Design the upper case part of a micro servo, which mounts it and carries the top of its gear train. z counts from the servo's base, y from its centre.

- Panel: face at z 19.5, cut-out 23.5 × 12.5; two 2 mm screws 28.4 apart, with 3.8 mm grommets.
- Middle case: seam at z 16.2, locating rim 10.1 × 20.8, 0.5 high.
- Output gear, y 5.3: wheel 9.36 across, z 20.6 to 24.85; 5 mm journal above z 26.05, 36 N sideways. Its 30° lug, z 24.85 to 26.05, must stop 100° either side of +y under 0.18 N·m.
- Horn underside: z 27.55.
- Gear pin: 1 mm, y −0.5, top z 26.7, 30 N; its upper gear is 9.22 across from z 18.2 to 20.3, 3.74 across above that, and ends at z 25.1.
- Gear below the lower-bearing plate, y 5.3: 9.88 across, z 16.5 to 17.9.
- Lower-bearing plate: 10.2 wide, y 1.8 to 10, cut out round the pin's upper gear, top z 20.3, pressed in from below, 52 N.
- Four 1.2 mm screws from below, x ±4.65, y ±10.15, tips at z 20.55.

Humid outdoor air. One million a year.

Both output bearings have to line up, so this one PA6 moulding holds the upper journal and also seats the plate with the lower bearing. Four ledges set the plate's height, and two ribs hold it against the screw bosses.

The journal runs in a 5.1 mm bore. A 0.4 mm collar on the turret lengthens it to 1.0 mm of bearing after the chamfer: 36 / (5 × 1.0) = 7 MPa. The pin's blind seat bears 30 / (1 × 1.3) = 23 MPa.

The turret follows the two gear axes as a large and a small lobe with 0.7 mm walls. Inside it, two shoulders stop the lug. They hang 0.35 mm above the wheel, which leaves room for the gear to tilt.

The tabs are 1.6 mm thick, with 1.3 mm gussets running down from the deck. Their keyholes open to the tips. The screws form their own threads in 0.95 mm pilots.

The part in FreeCAD (millimetres):

```python
"""Top cover."""

import math

import FreeCAD as App
import Part
from FreeCAD import Vector

CORNER_R = 1.0
TOP_W, TOP_L = 11.7, 22.6  # at the underside of the tabs; from there the draft narrows it down to the seam
UPPER_SEAM = 16.2
DECK = 23.0
DRAFT, EDGE_R, BLEND_R, SEAM_BREAK = 0.5, 0.3, 0.12, 0.1
INSIDE_R = 0.25
WALL = 0.85
CEILING = 21.9
FIT = 0.05  # spare height over the gear pin and under the stops
GEAR_DECK = 15.3
GEAR_ROOM_W, GEAR_ROOM_L = 10.2, 20.9
TAB_SPAN, TAB_UNDER, TAB_T = 32.2, 19.5, 1.6
GUSSET_W, GUSSET_TIP = 1.3, 21.6
KEYHOLE_D, KEYHOLE_PITCH, KEYHOLE_SLOT, KEYHOLE_R = 3.8, 28.4, 2.5, 0.2
OUTPUT_Y, PIN_Y = 5.3, -0.5
PANEL_W, PANEL_L, PANEL_Y, PANEL_R, PANEL_DEPTH = 8.9, 6.6, -7.1, 1.0, 0.25
DIMPLE_D, DIMPLE_Y, DIMPLE_DEPTH = 1.3, -5.5, 0.12
TURRET, BIG_LOBE_R, SMALL_LOBE_R = 26.9, 5.6, 2.75
TURRET_WALL = 0.7
TURRET_CEILING = TURRET - TURRET_WALL
BOSS_D, BOSS_H = 2.2, 0.35
COLLAR_D, COLLAR_H = 6.4, 0.4  # lengthens the output bearing
SCREW_X, SCREW_Y = 4.65, 10.15
SCREW_CLEAR, SCREW_PILOT, PILOT_DEPTH, SCREW_BOSS_R, THREAD_BOSS_R = 1.3, 0.95, 5.0, 1.1, 1.25
JOURNAL_PLAY = 0.1
END_FLOAT, WHEEL_GAP, LEAD_IN, MOUTH = 0.15, 0.3, 0.3, 0.1
FIRST_FACE, SECOND_FACE, THIRD_FACE, OUTPUT_FACE, THRUST_BOSS_H = 0.7, 1.4, 2.1, 4.25, 0.1
OVERHANG = 0.15  # of the third pinion over the output wheel, whose teeth thus pass under the stops even when it tilts
FIRST_Z = GEAR_DECK + 0.2
SECOND_Z = FIRST_Z + FIRST_FACE + WHEEL_GAP
THIRD_Z = SECOND_Z + SECOND_FACE + WHEEL_GAP
OUTPUT_Z = THIRD_Z + THIRD_FACE + WHEEL_GAP
THIRD_TOP = OUTPUT_Z + OUTPUT_FACE + OVERHANG + THRUST_BOSS_H
PIN_D = 1.0
PIN_L = 14.0
PIN_Z = 12.7
JOURNAL_D, SHOULDER_D = 5.0, 5.6
BEARING_D = JOURNAL_D + JOURNAL_PLAY
TRAVEL, OVERRUN, LUG_ANGLE, STOP_ANGLE = 180, 10, 30, 35
BRIDGE_FRONT = 1.85
BRIDGE_TOP = OUTPUT_Z - WHEEL_GAP
BRIDGE_LEG_D = 0.7
BRIDGE_LEG_PITCH = 6.0
BRIDGE_LEDGE_X, BRIDGE_RIB_T, BRIDGE_RIB_H = 4.5, 0.6, 1.2  # its seat in the top cover


def outline(corners):
    """The closed wire through the corners, each of them one point or the three points of an arc."""
    edges = []
    for corner, following in zip(corners, corners[1:] + corners[:1]):
        if len(corner) == 3:
            edges.append(Part.Arc(*corner).toShape())
        if corner[-1].distanceToPoint(following[0]) > 1e-6:
            edges.append(Part.LineSegment(corner[-1], following[0]).toShape())
    return Part.Wire(edges)


def four_quarters(quarter):
    """The outline whose corners in the first quadrant are given, mirrored into the other three."""
    corners = []
    for sx, sy in ((1, 1), (-1, 1), (-1, -1), (1, -1)):
        way = sx * sy
        corners += [[Vector(sx * x, sy * y, 0) for x, y in corner][::way] for corner in quarter][::way]
    return outline(corners)


def upright(plan, at, height):
    """The plan moved to a point and extruded upward."""
    return Part.Face(plan).translated(at).extrude(Vector(0, 0, height))


def drafted(plan, sizes, start, end, end_r=0):
    """The plan at height start, drawn to height end and narrowing by the draft; end_r rounds the far edges."""
    taper = abs(end - start) * math.tan(math.radians(DRAFT))
    near = plan(*sizes).translated(Vector(0, 0, start))
    far = plan(*sizes, taper).translated(Vector(0, 0, end))
    prism = Part.makeLoft([near, far], True, True)
    if end_r:
        prism = prism.makeFillet(end_r, [e for e in prism.Edges if abs(e.CenterOfMass.z - end) < 0.001])
    return prism


def box_plan(width, length, radius, taper=0):
    x, y = width / 2 - taper, length / 2 - taper
    if not radius:
        return four_quarters([[(x, y)]])
    r = radius - taper
    k = r * (1 - math.sqrt(0.5))
    return four_quarters([[(x, y - r), (x - k, y - k), (x - r, y)]])


def room_plan(width, length, boss_r, taper=0):
    """The inside of the case, between its walls and its screw bosses."""
    x, y, r = width / 2 - taper, length / 2 - taper, boss_r + taper
    k = r * math.sqrt(0.5)
    return four_quarters([
        [(x, SCREW_Y - r)],
        [(SCREW_X, SCREW_Y - r), (SCREW_X - k, SCREW_Y - k), (SCREW_X - r, SCREW_Y)],
        [(SCREW_X - r, y)],
    ])


def turret_plan(inset, taper=0):
    big, small = BIG_LOBE_R - inset - taper, SMALL_LOBE_R - inset - taper
    r = 0.15 + inset / 2 + taper
    # Centre of the fillet between the lobes
    pitch = OUTPUT_Y - PIN_Y
    y = ((small + r) ** 2 - (big + r) ** 2 + pitch ** 2) / (2 * pitch)
    x = math.sqrt((small + r) ** 2 - y ** 2)
    centre = Vector(x, PIN_Y + y, 0)
    to_big = (Vector(0, OUTPUT_Y, 0) - centre).normalize()
    to_small = (Vector(0, PIN_Y, 0) - centre).normalize()
    a = centre + to_big * r
    m = centre + (to_big + to_small).normalize() * r
    b = centre + to_small * r
    left_a, left_m, left_b = [Vector(-p.x, p.y, 0) for p in (a, m, b)]
    return outline([
        [a, Vector(0, OUTPUT_Y + big, 0), left_a],
        [left_a, left_m, left_b],
        [left_b, Vector(0, PIN_Y - small, 0), b],
        [b, m, a],
    ])


def sector_plan(inner, outer, start, end):
    def polar(radius, angle):
        return Vector(radius * math.cos(math.radians(angle)), radius * math.sin(math.radians(angle)), 0)

    middle = (start + end) / 2
    return outline([
        [polar(outer, start), polar(outer, middle), polar(outer, end)],
        [polar(inner, end), polar(inner, middle), polar(inner, start)],
    ])


def mouth(d, size, at):
    """The cone that chamfers the mouth of a hole, which runs upward from it."""
    return Part.makeCone(d / 2 + size, d / 2 - 0.1, size + 0.1, at)


def turret_foot():
    """The blend between the turret and the deck."""
    foot = drafted(turret_plan, (-BLEND_R,), DECK - 2 * EDGE_R, DECK + BLEND_R)
    return foot.makeChamfer(1.2 * BLEND_R, [e for e in foot.Edges if abs(e.CenterOfMass.z - DECK - BLEND_R) < 0.001])


tab_top, tip, end = TAB_UNDER + TAB_T, TAB_SPAN / 2, TOP_L / 2

# Deck and tabs, with the slope of the gussets.
cover = drafted(box_plan, (TOP_W, TAB_SPAN, 0), TAB_UNDER, DECK + 1)
side = [(-tip, TAB_UNDER - 1), (tip, TAB_UNDER - 1), (tip, GUSSET_TIP), (end, DECK), (-end, DECK), (-tip, GUSSET_TIP)]
profile = Part.makePolygon([Vector(-TOP_W, y, z) for y, z in side + side[:1]])
cover = cover.common(Part.Face(profile).extrude(Vector(2 * TOP_W, 0, 0)))
cover = cover.makeFillet(EDGE_R, [e for e in cover.Edges if e.CenterOfMass.z > TAB_UNDER + 0.1
                                  and (abs(e.CenterOfMass.x) > 1 or abs(e.CenterOfMass.y) > end + 1)])
cover = cover.fuse(drafted(box_plan, (TOP_W, TOP_L, CORNER_R), TAB_UNDER, UPPER_SEAM)).removeSplitter()
cover = cover.makeChamfer(SEAM_BREAK, [e for e in cover.Edges if abs(e.CenterOfMass.z - UPPER_SEAM) < 0.001])

# Screw wells and keyholes.
well = box_plan(TOP_W - 2 * GUSSET_W, TAB_SPAN - TOP_L, 0.15)
cover = cover.cut([upright(well, Vector(0, y, tab_top), DECK - tab_top) for y in (-tip, tip)])
slot_x, hole_y = KEYHOLE_SLOT / 2, KEYHOLE_PITCH / 2
slot_y = hole_y + math.sqrt((KEYHOLE_D / 2) ** 2 - slot_x ** 2)
keyhole = upright(outline([
    [Vector(-slot_x, slot_y, 0), Vector(0, hole_y - KEYHOLE_D / 2, 0), Vector(slot_x, slot_y, 0)],
    [Vector(slot_x, tip + KEYHOLE_D / 4, 0)],
    [Vector(-slot_x, tip + KEYHOLE_D / 4, 0)],
]), Vector(0, 0, TAB_UNDER), TAB_T)
cover = cover.cut([keyhole, keyhole.rotated(Vector(0, 0, 0), Vector(0, 0, 1), 180)])
cover = cover.makeFillet(KEYHOLE_R, [e for e in cover.Edges if abs(abs(e.CenterOfMass.x) - slot_x) < 0.01
                                     and e.BoundBox.ZLength > 1 and abs(e.CenterOfMass.y) < tip - 0.2])
cover = cover.makeFillet(BLEND_R, [e for e in cover.Edges if abs(e.CenterOfMass.z - tab_top) < 0.01
                                   and abs(e.CenterOfMass.x) < TOP_W / 2 - GUSSET_W - 0.5
                                   and abs(e.CenterOfMass.y) > end + 0.5])

# Label panel and its gate dimple.
panel_z = DECK - PANEL_DEPTH
cover = cover.cut(upright(box_plan(PANEL_W, PANEL_L, PANEL_R), Vector(0, PANEL_Y, panel_z), 1))
cover = cover.makeFillet(0.8 * PANEL_DEPTH, [e for e in cover.Edges if abs(e.CenterOfMass.z - panel_z) < 0.001
                                             and abs(e.CenterOfMass.x) < PANEL_W / 2 + 0.1
                                             and abs(e.CenterOfMass.y - PANEL_Y) < PANEL_L / 2 + 0.1])
cover = cover.cut(Part.makeCone(DIMPLE_D / 2 - 2 * DIMPLE_DEPTH, DIMPLE_D / 2, DIMPLE_DEPTH,
                                Vector(0, DIMPLE_Y, panel_z - DIMPLE_DEPTH)))

# Turret, pin boss and bearing collar.
cover = cover.fuse(drafted(turret_plan, (0,), DECK - 2 * EDGE_R, TURRET, EDGE_R)).removeSplitter()
cover = cover.fuse(turret_foot()).removeSplitter()
boss = Part.makeCylinder(BOSS_D / 2, BOSS_H, Vector(0, PIN_Y, TURRET))
boss = boss.makeFillet(0.2, [e for e in boss.Edges if e.CenterOfMass.z > TURRET + BOSS_H - 0.01])
collar = Part.makeCylinder(COLLAR_D / 2, COLLAR_H, Vector(0, OUTPUT_Y, TURRET))
cover = cover.multiFuse([boss, collar]).removeSplitter()

# Gear room and output bearing
cover = cover.cut(drafted(room_plan, (GEAR_ROOM_W, GEAR_ROOM_L, THREAD_BOSS_R), UPPER_SEAM, CEILING, INSIDE_R))
cover = cover.cut(drafted(turret_plan, (TURRET_WALL,), CEILING - INSIDE_R, TURRET_CEILING, BLEND_R))
bearing = Vector(0, OUTPUT_Y, TURRET_CEILING)
cover = cover.cut(Part.makeCylinder(BEARING_D / 2, 2, bearing))
cover = cover.cut(mouth(BEARING_D, MOUTH, bearing))

# Upper seat of the gear pin, and the two shoulders that stop the output's lug
seat_z = THIRD_TOP + END_FLOAT
stop_z = OUTPUT_Z + OUTPUT_FACE + OVERHANG + END_FLOAT + FIT
stop = (TRAVEL + LUG_ANGLE) / 2 + OVERRUN
seat = Vector(0, PIN_Y, seat_z)
added = [Part.makeCylinder(SMALL_LOBE_R - TURRET_WALL / 2, TURRET_CEILING - seat_z + 0.1, seat)]
for start in (90 + stop, 90 - stop - STOP_ANGLE):
    sector = sector_plan(SHOULDER_D / 2 + 0.1, BIG_LOBE_R - TURRET_WALL / 2, start, start + STOP_ANGLE)
    added.append(upright(sector, Vector(0, OUTPUT_Y, stop_z), TURRET_CEILING - stop_z + 0.1))
cover = cover.multiFuse(added).removeSplitter()
cover = cover.cut(Part.makeCylinder(PIN_D / 2, PIN_Z + PIN_L + FIT - seat_z, seat))
cover = cover.cut(mouth(PIN_D, MOUTH, seat))

# Seat of the bearing bridge: a ledge over each of its legs, and two ribs that hold it against the screw bosses
ledge_y = (BRIDGE_LEG_PITCH - BRIDGE_LEG_D) / 2
for front, back, z in ((BRIDGE_FRONT - BRIDGE_RIB_T, BRIDGE_FRONT, BRIDGE_TOP - BRIDGE_RIB_H),
                       (BRIDGE_FRONT, OUTPUT_Y - ledge_y, BRIDGE_TOP),
                       (OUTPUT_Y + ledge_y, SCREW_Y - SCREW_BOSS_R, BRIDGE_TOP)):
    ledges = [Part.makeBox(WALL, back - front, CEILING - z, Vector(x, front, z))
              for x in (-BRIDGE_LEDGE_X - WALL, BRIDGE_LEDGE_X)]
    cover = cover.multiFuse(ledges).removeSplitter()

# Pilot holes of the case screws
for x in (-SCREW_X, SCREW_X):
    for y in (-SCREW_Y, SCREW_Y):
        screw = Vector(x, y, UPPER_SEAM)
        cover = cover.cut(Part.makeCylinder(SCREW_PILOT / 2, PILOT_DEPTH, screw))
        cover = cover.cut(Part.makeCone(SCREW_CLEAR / 2, SCREW_PILOT / 2, LEAD_IN, screw))

result = cover
Part.show(result)
```
